A 25 mm strap from a gantry is looped round this handle on a robot's upper back and catches the robot when it falls. People also lift the robot by it.

Datum: x backward, y sideways from the middle, z up from the fastening's centre.
- Frame: two 6 mm plates with their rear edges at x = 52, centred on y = ±67. Each edge has two M4 threads at z = ±8, with room for 10 mm of screw.
- Skin: the handle passes it through two openings, 13 mm wide and 28 high, centred on the plates. Between them the skin has a hollow for the fingers, 100 mm wide, with its floor at x = 55.
- Load: 850 N upward on the middle of the grip, three and a half times the robot's weight of 25 kg.
- Fingers need at least 25 mm behind the grip.
- 50 a year.

A person's life doesn't hang here, but the robot's does, so I want no joint between grip and legs. The handle is one U milled from 6061-T6.

The legs are 12 x 27 mm, which just passes the skin's openings and spreads the two screws 16 mm apart. Each leg carries 425 N at 38 mm from the frame, or 16 Nm. The lower screw, 21.5 mm below the leg's upper edge, then pulls with about 750 N, which an M4 takes. The screws go in from behind through deep counterbores, with 20 mm clamped under their heads.

The grip is only the upper half of that height, 13.5 mm, so that a hand closes round it. Over the 122 mm between the legs the load gives 850 x 122 / 4 / 322 = 81 MPa, and 6061-T6 yields at about 240.

Its front stands at x = 84, which leaves 29 mm for the fingers. The outer corners are rounded to 18 mm and the inner ones to 8. Sharp, the grip's four long edges would cut into strap and hand, so they are rounded to 3 mm, though that raises the stress in the grip from 71 to 81 MPa. The upper two rounds run on along the legs to the frame, where the flat between them is still as wide as the 6 mm plates.

CAD program (CadQuery, mm):

```python
"""Handle. The tether's strap goes round it, and the robot hangs from it. The fastening's centre lies at z = 319 here."""

import cadquery as cq

LEFT, RIGHT = -1, 1
SHOULDER_Y = 150
NECK_Z = 402
CLEARANCE = {2: 2.2, 2.5: 2.9, 3: 3.4, 4: 4.5, 5: 5.5, 6: 6.6}
HEAD = {2: 3.8, 2.5: 4.5, 3: 5.5, 4: 7, 5: 8.5, 6: 10}

BRACKET_REACH = 38
TUBE_LENGTH = 42
PLATE_T = 6
FRAME_X = 52
FRAME_OUT = SHOULDER_Y - BRACKET_REACH - TUBE_LENGTH
FRAME_IN = FRAME_OUT - PLATE_T
DECK_Z = NECK_Z - BRACKET_REACH - TUBE_LENGTH
HANDLE_X, HANDLE_Z, HANDLE_H, HANDLE_T = 96, DECK_Z - PLATE_T / 2, 27, 12
HANDLE_Y = FRAME_IN + PLATE_T / 2
SCREW_D, SCREW_GRIP, HEAD_PLAY = 4, 20, 0.5
HANDLE_SCREWS = [(side * HANDLE_Y, HANDLE_Z + z) for side in (LEFT, RIGHT) for z in (-8, 8)]


reach = HANDLE_X - FRAME_X

opening = (
    cq.Workplane("XY", origin=(FRAME_X, 0, HANDLE_Z))
    .box(reach - HANDLE_T, 2 * HANDLE_Y - HANDLE_T, HANDLE_H, centered=(False, True, True))
    .edges("|Z and >X")
    .fillet(8)
)

# the grip is half as high as the legs
under_grip = cq.Workplane("XY", origin=(FRAME_X, 0, HANDLE_Z - HANDLE_H / 2)).box(
    reach, 2 * (HANDLE_Y - 18), HANDLE_H / 2, centered=(False, True, False)
)

handle = (
    cq.Workplane("XY", origin=(FRAME_X, 0, HANDLE_Z))
    .box(reach, 2 * HANDLE_Y + HANDLE_T, HANDLE_H, centered=(False, True, True))
    .edges("|Z and >X")
    .fillet(18)
    .cut(opening)
    .cut(under_grip)
)

# the grip's long edges, for strap and hands; the upper two run on along the legs
handle = handle.edges("|Y").filter(lambda e: e.Length() > 90).fillet(3)

screw_holes = (
    cq.Workplane("YZ", origin=(FRAME_X - 0.5, 0, 0))
    .pushPoints(HANDLE_SCREWS)
    .circle(CLEARANCE[SCREW_D] / 2)
    .extrude(HANDLE_X)
)
head_holes = (
    cq.Workplane("YZ", origin=(FRAME_X + SCREW_GRIP, 0, 0))
    .pushPoints(HANDLE_SCREWS)
    .circle((HEAD[SCREW_D] + HEAD_PLAY) / 2)
    .extrude(HANDLE_X)
)

result = handle.cut(screw_holes).cut(head_holes)
```
